- Ends the closing stroke of hair-cutting shears, silently, and so sets how far the tips overlap.
- Datum: centre of a flat seat on the thumb ring's boss, axis square to the seat.
- Boss: the handle is 5.6 mm thick there. A 2.0 mm hole, widened to 2.5 mm at the mouth, runs down the axis. It breaks into the thumb opening at 6.9 mm, through a wall slanted by 33°.
- The thumb must feel neither a pit nor a point at that end.
- Finger ring: a steel wall that must come to rest 2 mm above the seat.
- Load: a light tap at every stroke, all day; at worst 94 N from a full squeeze.
- Must not work loose. Meets oil, wet hair and disinfectant.
- 10,000 a year.

Steel landing on steel would ring, so the stop is TPU of 90 Shore A: soft enough to quiet the tap, firm enough to keep the tips in place. How far it yields under 94 N is to be tested.

The cushion is 2 mm high, as the resting gap asks. It tapers from 4.2 mm at the seat to 3.2 mm, with a rounded top, and stays within the handle's thickness.

Below it the stem has three barbs, each 1.6 mm long and tapering from 2.2 to 1.8 mm away from the cushion. They push in easily and resist pulling out of the 2.0 mm hole, and the grooves between them hold glue. The last stretch is a plain 2.05 mm plug that fills the hole, cut at 33° to end flush with the thumb opening.

It is injection moulded. The mould parts along the stem, because a parting across it would trap the barbs.

The model, in FreeCAD:

```python
"""Bumper. From the shoulder that sits on the boss: the cushion above, the barbed stem below."""

import FreeCAD as App
import Part
from FreeCAD import Vector

BUMPER_D, BUMPER_TOP_D, BUMPER_H, BUMPER_ROUND = 4.2, 3.2, 2, 0.8
BARBS, BARB_D, BARB_ROOT_D, BARB_L = 3, 2.2, 1.8, 1.6  # they grip the hole, and carry the glue between them
STEM_D, STEM_L, STEM_SLANT = 2.05, 6.9, 33  # the stem fills its hole, and ends flush with the inside of the ring

profile = [(0, BUMPER_H), (BUMPER_TOP_D / 2, BUMPER_H), (BUMPER_D / 2, 0)]
for k in range(BARBS):
    profile += [(BARB_D / 2, -k * BARB_L), (BARB_ROOT_D / 2, -(k + 1) * BARB_L)]
stem_top = -BARBS * BARB_L
profile += [(STEM_D / 2, stem_top), (STEM_D / 2, stem_top - STEM_L), (0, stem_top - STEM_L)]

# everything below the slanted end of the stem
below = Part.makeBox(2 * STEM_L, 2 * STEM_L, STEM_L, Vector(-STEM_L, -STEM_L, -STEM_L))
below.rotate(Vector(0, 0, 0), Vector(1, 0, 0), STEM_SLANT)
below.translate(Vector(0, 0, -STEM_L))

outline = Part.makePolygon([Vector(r, 0, z) for r, z in profile + profile[:1]])
bumper = Part.Face(outline).revolve(Vector(0, 0, 0), Vector(0, 0, 1), 360)
top_edges = [e for e in bumper.Edges if e.CenterOfMass.z > BUMPER_H - 0.01]
result = bumper.makeFillet(BUMPER_ROUND, top_edges).cut(below)
Part.show(result)
```
